A gearmotor shaft and a belt-loaded drive shaft meet end to end in a pool cleaner, and their axes can lie up to 0.85 mm apart in any direction. Join them so that neither pushes the other sideways.

Measure outward from the face of the motor's housing. The motor shaft is 8 mm round, with two flats 4.5 mm apart from 0.6 mm to its tip at 10 mm. The drive shaft's head is a block of 16 × 10 mm with 3 mm corner radii. It lies between 13 and 19 mm, and may shift 0.15 mm inwards or 0.5 mm outwards. A fixed plate stands at 19.5 mm. Both shafts are stainless.

Torque is up to 2 N m at 64 rpm, reversing, under chlorinated water with no other lubricant. It must assemble by pushing together. Two per robot, 60,000 a year.

Two slots at right angles let the part slide sideways on both shafts, on each in its own direction, so an offset costs only a little motion. Acetal slides on steel in water, and moulding gives both slots without machining.

The inner slot takes the motor's flats with about 0.05 mm of play at its floor and is 10 mm long for an 8 mm shaft. The outer slot is 18 mm long for the 16 mm head. Each allows 1 mm either way, more than the 0.85 mm asked.

A 2 mm web between them, on a 27 mm disc, keeps the shaft ends apart. The whole part lies between 1 and 18 mm, in mid position 1 mm clear of the housing and 1.5 mm clear of the plate, and the web has 0.5 mm to each shaft end. When the drive shaft shifts 0.5 mm outwards, the part can follow by 1 mm, and still keeps 0.5 mm clear of the plate; with its outer end at 18.5 mm it would rub there. The outer slot holds at least 3.2 mm of the head beyond its chamfer, with the shaft 0.5 mm outwards and the part 0.5 mm inwards. On the head's sides, flat over 10 mm, that gives 37.5 MPa at 2 N m, reckoned as for the motor's flats below.

At 2 N m the narrow flats press hardest: at about 33 MPa in mid position, where 8.2 mm of their length lies in the slot beyond its chamfer, and at 38 MPa with the part 1 mm outwards, where 7.2 mm does, if pressure rises evenly from the axis and the whole of that length bears. Their slot walls are therefore 3.6 mm thick, the others 2.8 mm. The draft opens this slot by 0.2 mm towards its mouth, so at first the flats bear mostly near the shaft's tip, and press harder there until the acetal has bedded in. Chamfered mouths help assembly. The mould parts on the disc, and each half forms one slot.

The part in build123d (millimetres):

```python
"""Coupling. Two slots at right angles, for the motor's tang and the shaft's head: it floats, and neither shaft loads the other.
Levels run outward along Z; the face of the motor's housing is at 138."""

import math
from build123d import *

DRAFT = 1.0
FINE = 0.6
MOTOR_SHAFT = 8
TANG = 4.5
COUPLING_D, COUPLING_X, COUPLING_WEB, COUPLING_FLOAT = 27, (139, 156), (148.5, 150.5), 1  # 1 mm further out, it still clears the plate at 157.5
HEAD_L = 16
SHAFT_D = 10
CUT = Mode.SUBTRACT
MID = [(0, 0)]


def discs(d, spots=MID):
    with BuildSketch() as sketch:
        with Locations(spots):
            Circle(d / 2)
    return sketch.sketch


def oblongs(w, h, r=0, spots=MID, turn=0):
    with BuildSketch() as sketch:
        with Locations(spots):
            if r >= min(w, h) / 2:
                SlotOverall(max(w, h), min(w, h), rotation=turn + 90 * (h > w))
            elif r:
                RectangleRounded(w, h, r, rotation=turn)
            else:
                Rectangle(w, h, rotation=turn)
    return sketch.sketch


def prism(sketch, z0, z1, draft=DRAFT, mode=Mode.ADD, on=Plane.XY):
    """Extrudes a sketch from level z0 to level z1; it narrows towards z1 by the draft."""
    way = on.z_dir * (1 if z1 > z0 else -1)
    faces = [f.moved(on.offset(z0).location) for f in sketch.faces()]
    return extrude([f if f.normal_at().dot(way) > 0 else -f for f in faces], abs(z1 - z0), taper=draft, mode=mode)


def peg(d, z0, z1, spots=MID, draft=DRAFT, mode=Mode.ADD, on=Plane.XY):
    return prism(discs(d, spots), z0, z1, draft, mode, on)


slots = [(TANG + 0.05, MOTOR_SHAFT + 2 * COUPLING_FLOAT), (HEAD_L + 2 * COUPLING_FLOAT, SHAFT_D + 0.1)]
with BuildPart() as coupling:
    peg(COUPLING_D, *COUPLING_WEB[::-1])
    for (w, h), floor, mouth, wall in zip(slots, COUPLING_WEB, COUPLING_X, (3.6, 2.8)):
        way = math.copysign(1, floor - mouth)
        prism(oblongs(w + 2 * wall, h + 2 * wall, 5), floor, mouth, FINE)
        prism(oblongs(w + 0.2, h + 0.2, 1), mouth, floor, FINE, CUT)
        prism(oblongs(w + 1.6, h + 1.6, 1.6), mouth, mouth + way * 0.8, 45, CUT)

result = coupling.part
```
